- Covers the lower end of a gimbal's pan motor with its screws and cables, and limits how far it turns.
- Datum: the pan axis and the motor's output face, z = 0, up positive; x forward.
- Motor: 50 mm across, from z = 0 to 22 mm. Its lower part turns with this piece; the plate above, at z = 22 mm, stands still.
- Arm: aluminium, 35 mm wide and 10 mm thick, top at z = 0. It ends at x = 16 mm and runs backward, where it bends down.
- Cap: its rim meets this piece at z = -14 mm. Spigot 53.5 mm across, with four snap tongues at 60°, 120°, 240° and 300° that reach 27.6 mm from the axis about 7 mm above the rim.
- Fixed stop post: 5.5 mm hexagon at x = 29.5 mm, from z = 12 to 22 mm.
- Turn wanted: ±150°. Motor peak 0.4 N m, about 15 N at the stop.
- Outdoors. 50 a year.

The arm carries the weight, so this piece is only a cover with a stop on it. Printed PA12 makes its pockets and slot in one go.

- The barrel is 58 mm outside with 2 mm walls. Its lower room is 11 mm high and takes the arm's end, whose screws and cables can be reached with the cap off. Four shallow pockets take the cap's tongues, and a notch in the rim lets a blade pry the cap off.
- A skirt rises 6 mm round the turning part of the motor. Its first millimetre centres on the motor; the rest has 1 mm of clearance.
- A slot, 35.4 mm wide, lets the shroud slide backward onto the arm, where it is glued. The slot is 11.2 mm high, deeper below than the arm's end needs, to pass the start of the bend.
- A lug at the back rises beside the motor to z = 18 mm, 4 mm short of the fixed plate. It spans 32° and meets the post at about 158° either way, just past the working range. It is 3 mm thick and about 15 mm wide along the push, ample for 15 N.

The model, in FreeCAD:

```python
"""Pan shroud. Slides back over the arm's pan end and is glued there. The brief's z = 0, the motor's output face, lies at z = 98 here (PAN_FACE)."""

import FreeCAD as App
import Part
from FreeCAD import Vector

BOND = 0.2  # play of the glued arm in its seat, at each side, the end and the top
ARM_Z = 280
BELLY_Z = -52
HATCH_PAD = 2
GIMBAL_Z = 90
PLATE_T = 2
DAMPER = 12
SERVO_D = 50
SERVO_H = 22
PAYLOAD_Z = ARM_Z + BELLY_Z - HATCH_PAD - PLATE_T - GIMBAL_Z
PAN_Z = PAYLOAD_Z - DAMPER - PLATE_T
PAN_FACE = PAN_Z - SERVO_H
BARREL_D = 58
BARREL_WALL = 2
BULKHEAD = 3
PRY_W = 8
PRY_H = 1.2
PAN_ROOM = 11
TONGUES, PAN_SKIRT = (60, 120, 240, 300), 6  # where the caps snap in
SPINE_W = 35
SPINE_T = 10
SPINE_EDGE = 2
PAN_PAD = (16, -10.5)


def rod(d, z0, z1):
    """A round bar along z."""
    return Part.makeCylinder(d / 2, z1 - z0, Vector(0, 0, z0))


def block(x0, x1, y0, y1, z0, z1):
    return Part.makeBox(x1 - x0, y1 - y0, z1 - z0, Vector(x0, y0, z0))


def sector(points, start, end):
    """The solid that corners (r, z) sweep about z from one angle to another."""
    corners = [Vector(r, 0, z) for r, z in points]
    face = Part.Face(Part.makePolygon(corners + corners[:1]))
    solid = face.revolve(Vector(0, 0, 0), Vector(0, 0, 1), end - start)
    return solid.rotated(Vector(0, 0, 0), Vector(0, 0, 1), start)


def arc_block(r0, r1, z0, z1, start, end):
    return sector([(r0, z0), (r1, z0), (r1, z1), (r0, z1)], start, end)


PAN_CAP = PAN_FACE - BULKHEAD - PAN_ROOM
LUG_TOP = PAN_Z - 4

r, inner = BARREL_D / 2, BARREL_D / 2 - BARREL_WALL

# the barrel, as tall as its stop lug
shroud = rod(BARREL_D, PAN_CAP, LUG_TOP)

# the cap's room, with a pocket for each of its tongues
room = [
    (0, PAN_CAP),
    (inner + 0.6, PAN_CAP),
    (inner, PAN_CAP + 0.8),
    (inner, PAN_CAP + PAN_ROOM),
    (0, PAN_CAP + PAN_ROOM),
]
shroud = shroud.cut(sector(room, 0, 360))
for angle in TONGUES:
    shroud = shroud.cut(arc_block(inner - 1, inner + 0.8, PAN_CAP + 6.2, PAN_CAP + 8.7, angle - 11, angle + 11))

# at the bottom, to pry the cap off and to drain
shroud = shroud.cut(block(inner - 1, r + 1, -PRY_W / 2, PRY_W / 2, PAN_CAP, PAN_CAP + PRY_H))

# the motor's register and bore
shroud = shroud.cut(rod(SERVO_D + 0.3, PAN_FACE, PAN_FACE + 1))
shroud = shroud.cut(rod(SERVO_D + 2, PAN_FACE + 1, LUG_TOP))

# the skirt ends here, all but the stop lug
shroud = shroud.cut(arc_block(SERVO_D / 2, r + 1, PAN_FACE + PAN_SKIRT, LUG_TOP + 1, 196, 164 + 360))

# the arm's seat, deeper below for its bend
seat_end = PAN_PAD[0] + BOND
seat_top = PAN_FACE + BOND
seat_w = SPINE_W + 2 * BOND
seat = block(seat_end - BARREL_D, seat_end, -seat_w / 2, seat_w / 2, seat_top - SPINE_T - 1.2, seat_top)
long_edges = [e for e in seat.Edges if abs(e.BoundBox.XLength - BARREL_D) < 0.01]
seat = seat.makeFillet(SPINE_EDGE + BOND, long_edges)
shroud = shroud.cut(seat)

result = shroud
Part.show(result)
```
